The shell holds an upper arm and hangs on a motor-driven lever. 200 a year; one design serves left and right.

Datum: the pivot's centre on the lever carriage's flat face. The arm runs parallel to that face, with its axis 77 mm away from it and 16 mm toward the wearer's outside. With clothing its radius is up to 64 mm, and 4 mm of padding lies between arm and shell.

The shell must turn 30° each way about the pivot, which is square to the face, and stop there. The pivot is a shoulder screw, 6 mm across and 5 mm long under a head 10 × 4.5 mm. Two 3 mm pins stand 3 mm out of the face, 10 mm to each side of the pivot, across the arm.

Lifting presses the shell against the arm's trunk side with up to 105 N, parallel to the face. The arm must go in from the side, and 25 mm webbing closes round the rest.

Lifting loads only the trunk side of the arm, so a full ring isn't needed. The shell is a 125° cradle. It starts 10° outside the point nearest the lever and ends 25° past the line on which the arm is pushed, which leaves the other side open for the arm.

Curved walls, strap bars and blind slots in one piece suit printed PA12 at 200 a year. The wall is 4 mm, from 68 to 72 mm radius, and 66 mm wide. Two ribs, 6 mm wide and 8 mm high, stiffen the loaded side, where an open shell would spread.

At the pivot 4.6 mm of material lies under the 5 mm shoulder, so the screw can be tight while the shell turns with 0.4 mm of play. The head is sunk below the padding. Two curved slots, 3.5 mm wide, run over the pins, and their ends stop the shell at 30°. A bar at each end takes the webbing.

The model, in build123d:

```python
"""Cuff shell. An open cradle, to 25 degrees past the line on which it lifts; the pad's soft wings and the straps, on a bar at each end, go round the rest of the arm.
The origin lies on the pivot's axis, but 56 mm behind the carriage's face: the face is at z = -56 and the arm's axis at z = -133. x points to the wearer's outside, y along the arm."""

import math
from build123d import *

SIDES = {"left": -1, "right": 1}
ROCK = 30
HUB_FACE = -19
FINGER_GAP = 25  # ISO 13854; keeps fingers from being crushed between the lever and its drive
LEVER_Z = HUB_FACE - FINGER_GAP
TRACK_Z = LEVER_Z - 7
PIVOT_D = 6
ROCK_PIN_R = 10
SLIDER_Z = TRACK_Z - 5
PIVOT_L = 5
ROCK_PLAY = 0.2
ARM_X, ARM_Z, ARM_R = 16, -133, 64  # the cradle fits the largest arm, 400 round; one of 300 lies in it on the lever's line
CUFF_PAD_T = 4
CUFF_WALL = 4
CUFF_CORNERS = (6, 16)
CUFF_W, CUFF_RIB, CUFF_RIB_Y, WRAP, FLAP = 66, (8, 6), 23, -115, 10  # the shell reaches from WRAP to FLAP, in degrees from the lever's side
WEB_T = 1.2
WEB_W = 25
FRAME_TOP = 5.2
BAR_INSET = 8
UP = (Align.CENTER, Align.CENTER, Align.MIN)
CUT = Mode.SUBTRACT
BOTH = tuple(SIDES.values())


def polar(radius, degrees):
    return radius * math.cos(math.radians(degrees)), radius * math.sin(math.radians(degrees))


def level(z):
    return Plane.XY.offset(z)


def boss(d, z0, z1, at=((0, 0),), mode=Mode.ADD, on=Location()):
    with Locations(*[on * Pos(x, y, z0) for x, y in at]):
        Cylinder(d / 2, z1 - z0, align=UP, mode=mode)


def hole(d, z0, z1, at=((0, 0),), on=Location()):
    boss(d, z0, z1, at, CUT, on)


def block(x0, x1, y0, y1, z0, z1, r=0, mode=Mode.ADD, on=Location()):
    with BuildSketch(Plane(on * Pos((x0 + x1) / 2, (y0 + y1) / 2, z0))) as plan:
        RectangleRounded(abs(x1 - x0), abs(y1 - y0), r) if r else Rectangle(abs(x1 - x0), abs(y1 - y0))
    extrude(plan.sketch, z1 - z0, mode=mode)


def prism(plan, z0, z1, mode=Mode.ADD, on=Plane.XY):
    extrude(on.offset(z0) * plan, z1 - z0, dir=on.z_dir, mode=mode)


def sector(r0, r1, a0, a1):
    """Part of a ring, between two angles."""
    with BuildSketch() as plan:
        with BuildLine():
            for r in (r0, r1):
                CenterArc((0, 0), r, a0, a1 - a0)
            for a in (a0, a1):
                Line(polar(r0, a), polar(r1, a))
        make_face()
    return plan.sketch


def webbing_way(web, on=Location()):
    """A slot and two channels, which leave a bar for the webbing."""
    for x0, x1, z0, z1 in ((-1.5, 2.6, -3, 8), (0, 20, -3, WEB_T), (0, 20, FRAME_TOP, 8)):
        block(x0, x1, -web / 2 - 0.5, web / 2 + 0.5, z0, z1, mode=CUT, on=on)


def round_arm(degrees, radius, along=0):
    """A point beside the arm's axis: so far round from the lever's side toward the outside, then along the tangent."""
    c, s = polar(1, degrees)
    return Vector(ARM_X + radius * s + along * c, 0, ARM_Z + radius * c - along * s)


def off_arm(degrees):
    return round_arm(degrees, 1) - round_arm(0, 0)


def on_arm(degrees, sense, along=0):
    """A frame on the pad's outside, with x along the tangent in that sense."""
    return Plane(round_arm(degrees, STRAP_R, sense * along), off_arm(degrees + 90 * sense), off_arm(degrees)).location


STRAP_R = ARM_R + CUFF_PAD_T
INNER_EAR = on_arm(WRAP, -1, -4)
OUTER_EAR = on_arm(FLAP, 1, -4)

top, across, half = SLIDER_Z - ROCK_PLAY, Plane.XZ.shift_origin((ARM_X, 0, ARM_Z)), CUFF_RIB_Y + CUFF_RIB[1] / 2
with BuildSketch() as rib:
    add(sector(STRAP_R + 1, STRAP_R + CUFF_WALL + CUFF_RIB[0], 95, 89 - WRAP))
    fillet(rib.vertices().sort_by(Axis.X)[0], CUFF_RIB[0] - 1)
with BuildPart() as shell:
    prism(sector(STRAP_R, STRAP_R + CUFF_WALL, 90 - FLAP, 90 - WRAP), -CUFF_W / 2, CUFF_W / 2, on=across)
    for s, r in zip(BOTH, CUFF_CORNERS):
        fillet([e for e in shell.edges().filter_by(GeomType.LINE) if abs(e.center().Y) > CUFF_W / 2 - 1 and s * e.center().X > 0], r)
    for s in BOTH:
        prism(rib.sketch, -CUFF_RIB[1] / 2, CUFF_RIB[1] / 2, on=across.offset(s * CUFF_RIB_Y))
    block(-15, 15, -half, half, top - 14, top)
    hole(2 * STRAP_R, -half, half, on=across.location)
    block(-ARM_R, ARM_R, -half, half, top, LEVER_Z, mode=CUT)
    for ear, reach in ((INNER_EAR, CUFF_RIB_Y), (OUTER_EAR, WEB_W / 2 + 6)):
        block(-6, BAR_INSET, -reach, reach, 0.5, FRAME_TOP, 2, on=ear)
        webbing_way(WEB_W, ear)
    hole(PIVOT_D + 0.35, ARM_Z, top)
    hole(10.8, ARM_Z, SLIDER_Z - PIVOT_L + ROCK_PLAY)
    with BuildSketch(level(top)):
        for middle in (0, 180):
            with BuildLine(mode=Mode.PRIVATE):
                track = CenterArc((0, 0), ROCK_PIN_R, middle + 1.4 - ROCK, 2 * ROCK - 2.8)
            SlotArc(track, 3.5)
    extrude(amount=-3.4, mode=CUT)

result = shell.part
```
